Plant electricians wire the power and brake cables of a servo motor in this box. IP65, 3,000 a year.

Datum: centre of its foot, x toward the shaft, y toward the cables. It sits on a 64 mm square gasket on the motor, with M4 × 10 screws at x ±15, y ±24, and must also fit turned half round. Leads rise from a 15.5 mm bore at x −15.5; an earth screw on the motor is at y −22. Inside go:

- a three-stud board, 54 × 14 mm and 17 mm high to the stud tips, two M4 screws 46 mm apart;
- a brake terminal, 21 × 12 × 12 mm, one M4 screw;
- two M4 earth points.

One wall takes a Pg 21 and a Pg 9 gland. The lid is 69 × 102.5 mm, held by M6 bolts at x ±28, y −28 and 61.5 that reach in 9.3 mm. A connector stands at x −42. Keep the box under 60 mm high.

Bosses, posts and thin walls in one piece at this volume point to die casting, in A380. Walls are 2.5 mm with 1° of draft. The foot is 64 mm wide, and the rim flares to 69 mm for the lid.

The glands need length behind them, so the entry wall stands 68 mm from the centre, 36 mm past the gasket. It is 5 mm thick, three turns of the Pg 21 thread, and is faced flat for both glands. They are 27 mm apart and 25.5 mm above the foot. The box is 45.5 mm high.

Posts that end 11 mm above the foot carry the board, brake terminal and earth points, so the leads can pass underneath. The earth posts are spot-faced to bright metal.

The floor opens in a cross, 50 × 18 and 14 × 54 mm, alike after half a turn, so the leads and the motor's earth screw come through it either way. Corner bosses have M6 threads 12 mm deep and are cored from below, which avoids thick metal.

CAD program (CadQuery, mm):

```python
"""Terminal box."""

import cadquery as cq
from math import radians, tan

DRAFT, CORE_DRAFT = 1, 2
LEAD_IN = 0.5
CLEAR = {2.5: 2.9, 3: 3.4, 4: 4.5, 5: 5.5, 6: 6.6, 10: 11}
PITCH = {2.5: 0.45, 3: 0.5, 4: 0.7, 5: 0.8, 6: 1}
THREAD_RUNOUT = 2  # pitches that a blind hole is drilled past its thread
EARTH_FACE_D = 10
EARTH_FACE = 0.3
EARTH_THREAD = 7.5
SHELL = 2.5  # wall of the die castings
BOX_W = 64
BOX_H = 45.5
BOX_CORNER = 2.5
BOX_FAR = 68  # the entry wall is faced flat all over, as the glands' seat
RIM_W, FLARE_Z, FLARE_H = 69, 39.5, 2.2
ENTRY_WALL, BOX_BOSS_D, BOSS_CORE_D, BOSS_CORE_L = 5, 11, 5, 28.5  # the corner bosses are cored from below
ENTRY_Z = 25.5
POWER_ENTRY = (10.5, 28.3, 1.588)  # x, thread, pitch: DIN 40430 Pg 21, for the power cable's gland
BRAKE_ENTRY = (-16.5, 15.2, 1.411)  # DIN 40430 Pg 9
BOLT_INSET = 6.5
BOLT_THREAD = 12
LID_BOLTS = [(side * (RIM_W / 2 - BOLT_INSET), y) for side in (-1, 1) for y in (BOLT_INSET - RIM_W / 2, BOX_FAR - BOLT_INSET)]
BOX_SCREWS = [(x, y) for x in (-15, 15) for y in (-24, 24)]  # alike when the box is turned half round
OPENING_L, OPENING_W, BAY_L, BAY_W = 50, 18, 54, 14
POST_D, POST_H, POST_THREAD = 8.5, 11, 7.2
BOARD_Y = 17
BOARD_FIX = 23
BLOCK_XY = (-23, 41.5)
BOX_EARTH_XY = (21, -15.5)
SUPPLY_EARTH_XY = (23, 42)


def box_outline(width, near, far, z=0):
    """A rectangle with its corners cut."""
    x, c = width / 2, BOX_CORNER
    half = [(x - c, -near), (x, c - near), (x, far - c), (x - c, far)]
    points = half + [(-x, y) for x, y in half[::-1]]
    return cq.Wire.makePolygon([cq.Vector(x, y, z) for x, y in points], close=True)


def drill_depth(d, thread):
    return thread + THREAD_RUNOUT * PITCH[d]


def blind_thread(d, thread):
    """A tapped hole below z = 0, with the tap drill's run-out and point."""
    core, depth = d - PITCH[d], drill_depth(d, thread)
    return (
        cq.Workplane("XZ")
        .polyline([
            (0, 0), (d / 2, 0), (d / 2, -thread), (core / 2, -thread),
            (core / 2, -depth), (0, -depth - core / 2 / tan(radians(70))),
        ])
        .close()
        .revolve(360, (0, 0, 0), (0, 1, 0))
    )


def earth_point():
    """A bright spot face with its thread, below z = 0."""
    return (
        cq.Workplane("XY")
        .circle(EARTH_FACE_D / 2)
        .extrude(2 * EARTH_FACE)
        .union(blind_thread(4, EARTH_THREAD))
        .translate((0, 0, -EARTH_FACE))
    )


BOARD_SCREWS = [(side * BOARD_FIX, BOARD_Y) for side in (-1, 1)]
TERMINAL_POSTS, EARTH_POSTS = [*BOARD_SCREWS, BLOCK_XY], [BOX_EARTH_XY, SUPPLY_EARTH_XY]
BOX_LEAN = tan(radians(DRAFT))
BOX_INSIDE = BOX_W / 2 + BOX_H * BOX_LEAN - SHELL


def drafted_core(outline, depth, draft):
    """A core that narrows downwards from its outline."""
    end = outline.offset2D(-depth * tan(radians(draft)), "intersection")[0]
    end = end.moved(cq.Location((0, 0, -depth)))
    return cq.Workplane(obj=cq.Solid.makeLoft([outline, end]))


def box_mouth(z=0):
    """The box's inside at its rim, with a boss in each corner."""
    far = BOX_FAR - ENTRY_WALL
    r = BOX_BOSS_D / 2
    x = RIM_W / 2 - BOLT_INSET
    y_near, y_far = -x, BOX_FAR - BOLT_INSET
    return (
        cq.Workplane("XY", origin=(0, 0, z))
        .moveTo(r - x, -BOX_INSIDE)
        .lineTo(x - r, -BOX_INSIDE)
        .lineTo(x - r, y_near)
        .tangentArcPoint((x, y_near + r), relative=False)
        .lineTo(BOX_INSIDE, y_near + r)
        .lineTo(BOX_INSIDE, y_far - r)
        .lineTo(x, y_far - r)
        .tangentArcPoint((x - r, y_far), relative=False)
        .lineTo(x - r, far)
        .lineTo(r - x, far)
        .lineTo(r - x, y_far)
        .tangentArcPoint((-x, y_far - r), relative=False)
        .lineTo(-BOX_INSIDE, y_far - r)
        .lineTo(-BOX_INSIDE, y_near + r)
        .lineTo(-x, y_near + r)
        .tangentArcPoint((r - x, y_near), relative=False)
        .close()
        .offset2D(-2)
        .offset2D(2)
        .val()
    )


def floor_opening(z=0):
    opening = (
        cq.Sketch()
        .rect(OPENING_L, OPENING_W)
        .rect(BAY_W, BAY_L)
        .clean()
        .reset()
        .vertices("not (<X or >X or <Y or >Y)")
        .fillet(3)
        .reset()
        .vertices("<X or >X or <Y or >Y")
        .fillet(6)
        .reset()
    )
    return opening.faces().val().outerWire().moved(cq.Location((0, 0, z)))


def terminal_box_body():
    wall = BOX_W + 2 * FLARE_Z * BOX_LEAN
    rim = RIM_W - 2 * (BOX_H - FLARE_Z - FLARE_H) * BOX_LEAN
    outlines = [box_outline(w, w / 2, BOX_FAR, z)
                for w, z in ((BOX_W, 0), (wall, FLARE_Z), (rim, FLARE_Z + FLARE_H), (RIM_W, BOX_H))]
    cores = cq.Workplane("XY").pushPoints(LID_BOLTS).circle(BOSS_CORE_D / 2).extrude(BOSS_CORE_L, taper=DRAFT)
    return cq.Workplane(obj=cq.Solid.makeLoft(outlines, True)).cut(cores)


def box_room():
    posts = (
        cq.Workplane("XY")
        .pushPoints([*TERMINAL_POSTS, *EARTH_POSTS])
        .circle(POST_D / 2 + POST_H * tan(radians(CORE_DRAFT)))
        .extrude(POST_H, taper=CORE_DRAFT)
    )
    return (
        drafted_core(box_mouth(BOX_H), BOX_H - SHELL, DRAFT)
        .cut(posts)
        .edges("<Z")
        .fillet(0.8)
        .union(drafted_core(floor_opening(SHELL), SHELL, CORE_DRAFT))
    )


box = (
    terminal_box_body()
    .cut(box_room())
    .cut(cq.Workplane("XY").pushPoints(BOX_SCREWS).circle(CLEAR[4] / 2).extrude(SHELL))
)
for x, y in LID_BOLTS:
    box = box.cut(blind_thread(6, BOLT_THREAD).translate((x, y, BOX_H)))
for x, y in TERMINAL_POSTS:
    box = box.cut(blind_thread(4, POST_THREAD).translate((x, y, POST_H)))
for x, y in EARTH_POSTS:
    box = box.cut(earth_point().translate((x, y, POST_H)))
box = (
    box.copyWorkplane(cq.Workplane("ZX", origin=(POWER_ENTRY[0], BOX_FAR, ENTRY_Z)))
    .cskHole(POWER_ENTRY[1], POWER_ENTRY[1] + 2 * LEAD_IN, 90, ENTRY_WALL + BOX_BOSS_D)
    .copyWorkplane(cq.Workplane("ZX", origin=(BRAKE_ENTRY[0], BOX_FAR, ENTRY_Z)))
    .hole(BRAKE_ENTRY[1], ENTRY_WALL + BOX_BOSS_D)
)

result = box
```
